Three folding arms meet at this part, the centre of a seabed camera stand. Datum: the stand's axis, in the plane of the arm pivots.

- Above: a levelling bowl seats at Z 17.5. Its spigot is 87.6 mm across and 4.5 mm deep, with three M4 threads on a 100 mm circle. The ball below needs an 88 mm passage.
- Arms: 120° apart, 25 mm thick, level pivots 82 mm from the axis. Each fork is 101 mm wide inside.
- Between fork and hub, each side: two toothed discs, 24 mm across and 2.5 mm thick. The hub's disc has six 4 x 10 mm pins on a 17.5 mm circle. Leave 2 mm of play per fork, all on the lug's clockwise side seen from above, where the fork's disc slides.
- M10 pivot screws enter from both sides, at 13 kN.

Arms swing 30° up to 102° down, and their notches stop on this part. Each root carries 182 N m. A 25 mm zinc anode needs an M5 thread. Sea water; five a year.

The fork width less four disc thicknesses and the play leaves 101 − 10 − 2 = 89 mm, so each of the three lugs is 89 mm wide. They are 25 mm thick like the arms, and are milled with the centre from one piece of 6061-T6, which must hold the full 30 mm from their underside to the bowl's seat.

At 182 N m each of the twelve disc pins presses with 1.7 kN, or 1733 / (4 × 10) = 43 MPa on the aluminium. The pins go into reamed press holes. The M10 threads are 22 and 20 mm deep.

Each lug's upper corner stays square, because the arm's notch stops on it. The lower corner has a 12 mm radius so that the arm can fold down.

A 118 mm boss raises the bowl to its seat, round an 88 mm bore. M4 screws come from below in counterbores. Three 28 x 36 mm pockets from below save mass. The part is anodised, with masked areas.

The model, in build123d:

```python
"""Hub. Origin in the plane of the arms' pins."""

import math
from build123d import *

EAR_T = 12
EAR_IN = 55
DISC_T = 2.5
DISC_PIN = 4
DISC_PIN_L = 10
DISC_PCD = 17.5
HINGE_PLAY = 2
TONGUE_LOCK, TONGUE_FREE = (EAR_IN - 2 * DISC_T - play for play in (0, HINGE_PLAY))  # for the legs' hinges; they do not shape this part
PRESS = 0.02
BOWL_SEAT = 32.5
BOWL_PCD = 100
BOWL_BORE = 88
HUB_RISE, HUB_PIN, HUB_FLAT, HUB_BOSS, HUB_SKIN = 15, 82, 72, 118, 4
ARM_W = 125
ARM_T = 25
END_R = 12  # the largest corner-rounding cutter
HUB_POCKET_AT = 66
HUB_POCKET = (28, 36)
ARM_IN = ARM_W / 2 - EAR_T
HUB_LOCK, HUB_FREE = (ARM_IN - 2 * DISC_T - play for play in (0, HINGE_PLAY))  # a lug's sides from the arm's middle
HUB_THREADS = (22, 20)  # their depths in those sides
PITCH = {3: 0.5, 4: 0.7, 5: 0.8, 6: 1, 8: 1.25, 10: 1.5, 16: 1}
CORE = {3: 2.5, 4: 3.3, 5: 4.2, 6: 5, 8: 6.8, 10: 8.5, 16: 15}
CLEAR = {3: 3.4, 4: 4.5, 5: 5.5, 6: 6.6, 8: 8.4, 10: 10.5}
CAP_HEAD = {3: 5.5, 4: 7, 5: 8.5, 6: 10}
ON, UNDER = (Align.CENTER, Align.CENTER, Align.MIN), (Align.CENTER, Align.CENTER, Align.MAX)
LEFT = (-1, 0, 0)
AWAY = (0, 1, 0)
NEAR = (0, -1, 0)
UP = (0, 0, 1)
DOWN = (0, 0, -1)


def at(point, way, x=None):
    """A place whose +Z points along way: the mouth of a hole, or the seat of a screw."""
    return Location(Plane(origin=point, z_dir=way, x_dir=x))


def polar(r, degrees, z=0):
    return r * math.cos(math.radians(degrees)), r * math.sin(math.radians(degrees)), z


def drill(places, d, depth):
    with Locations(*places):
        Cylinder(d / 2, depth, align=UNDER, mode=Mode.SUBTRACT)


def tap(places, m, depth):
    """A blind thread, with the tap drill's hole below it."""
    drill(places, m, depth)
    drill(places, CORE[m], depth + 2.5 * PITCH[m])


def lead_in(places, d, size=0.5):
    with Locations(*places):
        Cone(d / 2 - 0.1, d / 2 + size, size + 0.1, align=UNDER, mode=Mode.SUBTRACT)


def dowel_holes(places, d, depth):
    drill(places, d - PRESS, depth)
    lead_in(places, d - PRESS, 0.3)


def counterbore(places, m, sink, depth):
    drill(places, CLEAR[m], depth)
    drill(places, CAP_HEAD[m] + 1, sink)


DISC_PINS = [Pos(*polar(DISC_PCD / 2, 30 + 60 * k)) for k in range(6)]
TONGUE_DISCS, HUB_DISCS = ([at((0, lock, 0), AWAY, UP), at((0, -free, 0), NEAR, UP)] for lock, free in ((TONGUE_LOCK, TONGUE_FREE), (HUB_LOCK, HUB_FREE)))
HUB_LUGS = [Rot(0, 0, 120 * k) * Pos(HUB_PIN, 0, 0) for k in range(3)]
HUB_ANODE = at((-HUB_FLAT, 0, 0), LEFT)
BOWL_SCREWS = [at(polar(BOWL_PCD / 2, 60 + 120 * k, BOWL_SEAT), DOWN) for k in range(3)]


def disc_holes(seats):
    """In a lug, for the pins of its two toothed discs."""
    dowel_holes([seat * pin for seat in seats for pin in DISC_PINS], DISC_PIN, DISC_PIN_L + 1)


nose = HUB_PIN + ARM_T / 2
root = lambda side: 2 * HUB_FLAT - side * math.tan(math.radians(60))
outline = [(root(HUB_FREE), -HUB_FREE), (nose, -HUB_FREE), (nose, HUB_LOCK), (root(HUB_LOCK), HUB_LOCK)]
corners = [Vector(corner).rotate(Axis.Z, 120 * k) for k in range(3) for corner in outline]
with BuildPart() as hub:
    with BuildSketch() as plan:
        Polygon(*corners, align=None)
        for corner, radius in zip(corners, 3 * (5.5, 0.5, 0.5, 5.5)):  # the toothed discs have full seats
            fillet(plan.vertices().sort_by_distance(corner)[0], radius)
    extrude(amount=ARM_T / 2, both=True)
    Cylinder(HUB_BOSS / 2, BOWL_SEAT - HUB_RISE, align=ON)
    with BuildSketch(*[Plane(lug * Plane.XZ.location) for lug in HUB_LUGS]):  # the lower corner is round, so that the arm folds down
        with Locations((ARM_T / 2 - END_R, END_R - ARM_T / 2)):
            Rectangle(ARM_T, ARM_T, align=(Align.MIN, Align.MAX))
            Circle(END_R, mode=Mode.SUBTRACT)
    extrude(amount=ARM_W / 2, both=True, mode=Mode.SUBTRACT)
    with BuildSketch(Plane.XY.offset(ARM_T / 2 - HUB_SKIN)):  # pockets from below
        with PolarLocations(HUB_POCKET_AT, 3):
            RectangleRounded(*HUB_POCKET, 6.5)
    extrude(amount=-ARM_T, mode=Mode.SUBTRACT)
    drill([Pos(0, 0, BOWL_SEAT - HUB_RISE)], BOWL_BORE, 2 * ARM_T)
    lead_in([Pos(0, 0, BOWL_SEAT - HUB_RISE)], BOWL_BORE)
    counterbore([Pos(0, 0, -BOWL_SEAT - ARM_T / 2) * hole for hole in BOWL_SCREWS], 4, 6.5, 2 * ARM_T)
    for lug in HUB_LUGS:
        sides = [lug * seat for seat in HUB_DISCS]
        for side, depth in zip(sides, HUB_THREADS):
            tap([side], 10, depth)
        disc_holes(sides)
    tap([HUB_ANODE], 5, 10)

result = hub.part
```
